Two SFP+ modules sit above and below this part, undersides towards it. It separates their ports and latches both. Datum (mm): x from the mouth, y from the middle, z from the part's half height.

- Ports begin at z ±3.2; walls are 14.0 apart.
- Each module has a latch post, triangular in plan, 2.65 wide, 2.6 long and 0.65 high, its square shoulder forward, 2.5 behind the mouth when home.
- A latched module may be pulled with 90 N.
- The module's bail frees the post by pushing the latch 0.8 past the port's face, with under 10 N. Both ports may do so at once.
- The walls have slits 2.0 x 0.35 at z ±3.075: x 12.05 and 25.15 at +y, 16.25 and 31.5 at -y. Their outer faces are at y ±7.25; a 0.05 sheet covers them at the front slits.
- Behind, the connector's face is at x 48.8, with a tapered boss 5.85 high that enters from x 46.9.
- 200,000 a year.

The latch must bend often and still hold 90 N, so I choose stainless 304, 0.25 thick, rolled half-hard to yield at about 760 MPa. It is stamped in a progressive die and folded into a U, whose open end takes the connector's boss.

Each deck has a tongue 5 wide that rises 0.7 into the port. Its 50° lip begins 0.24 under the port's face, so the module's nose rides up it and the underside presses the tongue flat. The crest, 0.68 above the face at rest, is then level with it, and the lip's edge lies at least 0.24 + 0.68 = 0.92 under. The post comes later and reaches only 0.65 under, so it meets the slope and rides up too. If the module floats, post and underside lift together, and the 0.27 between post and edge remains. The post drops into a triangular hole whose front edge is at x 2.3, 0.2 ahead of the shoulder. From there to the root is 12.3, so 1.5 of travel gives 1.5 x 193,000 x 0.25 x 1.5 / 12.3² = 720 MPa and about 3 N. The margin is thin. The hollow, 5.9 high, takes both tongues at once.

The pull puts 90 / (1.8 x 0.25) = 200 MPa beside the hole. Its corners will yield locally, which needs a test.

Eight tabs, 1.8 wide, pass through the slits and fold flat outside.

The model, in CadQuery:

```python
"""Divider."""

from math import radians, tan
import cadquery as cq

T = 0.25
PORT_W = 14.0
PORT_L = 48.8
DIVIDER_H = 6.4
HALF_W = PORT_W / 2 + T
PLAY = 0.1
RELIEF = 0.3
PUNCH_R = 0.12
DIVIDER_L, TONGUE_ROOT = PORT_L - PLAY, 14.0
DIVIDER_W = PORT_W + 0.02  # the folded tabs draw the walls tight against its edges
DECK_Z = (DIVIDER_H - T) / 2
TAB_X = {-1: (16.25, 31.5), 1: (12.05, 25.15)}
TAB_W, TAB_R, TAB_KNEE, TAB_TIP_L, TAB_TIP_ANGLE = 1.8, 0.2, 0.4, 0.5, 68
TONGUE_W, TONGUE_RISE = 5.0, 0.7
NOTCH_W, NOTCH_H = TONGUE_W + 2 * RELIEF, 0.9  # deep enough for the post at the die's tolerance
LIP_X, LIP_ANGLE, LIP_R = (0.95, 1.7), 50, 0.5  # the lip begins under the port's floor, behind the front face's bend
HOLE_X, HOLE_W, HOLE_L = 2.3, 3.2, 3.25
COLLAR_T = 0.05  # the sheet that covers the walls at the front slits


def bent_strip(plane, middle_line, inner_radii, thickness, width):
    """Sheet bent along a line on the plane, half of its width to each side."""
    points = [cq.Vector(x, y) for x, y in middle_line]
    directions = [(b - a).normalized() for a, b in zip(points, points[1:])]

    # the ends of the straight runs, each with the run's direction
    stops = [(points[0], directions[0])]
    for p, d0, d1, r in zip(points[1:], directions, directions[1:], inner_radii):
        setback = (r + thickness / 2) * tan(d0.getAngle(d1) / 2)
        stops += [(p - d0 * setback, d0), (p + d1 * setback, d1)]
    stops.append((points[-1], directions[-1]))

    half = cq.Vector(0, 0, thickness / 2)
    left = [(p + half.cross(d)).toTuple()[:2] for p, d in stops]
    right = [(p - half.cross(d)).toTuple()[:2] for p, d in stops]

    strip = cq.Workplane(plane).moveTo(*right[0])
    for side in (left, right[::-1]):
        strip = strip.lineTo(*side[0])
        for start, end in zip(side[1:-1:2], side[2:-1:2]):
            strip = strip.lineTo(*start).tangentArcPoint(end, relative=False)
        strip = strip.lineTo(*side[-1])
    return strip.close().extrude(width / 2, both=True)


def make_tab(wall_y, folded):
    """A tab on the divider's +y edge: straight as stamped, or folded down over a wall whose outside is at wall_y."""
    edge, bend_y = DIVIDER_W / 2, wall_y + T / 2
    neck = bent_strip("YZ", [(edge, 0), (bend_y, 0), (bend_y, -TAB_KNEE)], [TAB_R], T, TAB_W)
    if folded:
        tip = cq.Plane(origin=(0, bend_y, -TAB_KNEE), xDir=(1, 0, 0), normal=(0, 1, 0))
    else:
        neck_l = neck.val().Volume() / (T * TAB_W)
        neck = cq.Workplane("XY").box(TAB_W, neck_l, T).translate((0, edge + neck_l / 2, 0))
        tip = cq.Plane(origin=(0, edge + neck_l, 0), xDir=(1, 0, 0), normal=(0, 0, 1))
    end_x = TAB_W / 2 - TAB_TIP_L / tan(radians(TAB_TIP_ANGLE))
    return neck.union(
        cq.Workplane(tip)
        .polyline([(-TAB_W / 2, 0), (TAB_W / 2, 0), (end_x, TAB_TIP_L), (-end_x, TAB_TIP_L)])
        .close()
        .extrude(T / 2, both=True)
    )


folded = True

tip, crest = LIP_X
tip_z = TONGUE_RISE - (crest - tip) * tan(radians(LIP_ANGLE))
slit_end = TONGUE_ROOT + 2 * RELIEF

line = [(slit_end, 0), (TONGUE_ROOT - RELIEF, 0), (crest, TONGUE_RISE), (tip, tip_z)]
hole = (
    cq.Sketch()
    .polygon([
        (HOLE_X, -HOLE_W / 2),
        (HOLE_X + HOLE_L, 0),
        (HOLE_X, HOLE_W / 2),
        (HOLE_X, -HOLE_W / 2),
    ])
    .vertices()
    .fillet(PUNCH_R)
)
tongue = bent_strip("XZ", [(x, DECK_Z + z) for x, z in line], [4 * T, LIP_R], T, TONGUE_W).cut(
    cq.Workplane("XY").placeSketch(hole).extrude(DIVIDER_H)
)

divider = bent_strip(
    "XZ",
    [(DIVIDER_L, DECK_Z), (T / 2, DECK_Z), (T / 2, -DECK_Z), (DIVIDER_L, -DECK_Z)],
    [T] * 2,
    T,
    DIVIDER_W,
)
for z in (DIVIDER_H / 2, -DIVIDER_H / 2):
    divider = divider.cut(cq.Workplane("XY").box(2 * slit_end, NOTCH_W, 2 * NOTCH_H).translate((0, 0, z)))
divider = divider.union(tongue).union(tongue.rotate((0, 0, 0), (1, 0, 0), 180))
for side, places in TAB_X.items():
    for x, wall_y in zip(places, (HALF_W + COLLAR_T, HALF_W)):  # the front tabs also hold the sheet that covers the walls there
        tab = make_tab(wall_y, folded).rotate((0, 0, 0), (0, 0, 1), 0 if side > 0 else 180)
        for z in (DECK_Z, -DECK_Z):
            divider = divider.union(tab.translate((x, 0, z)))

result = divider
```
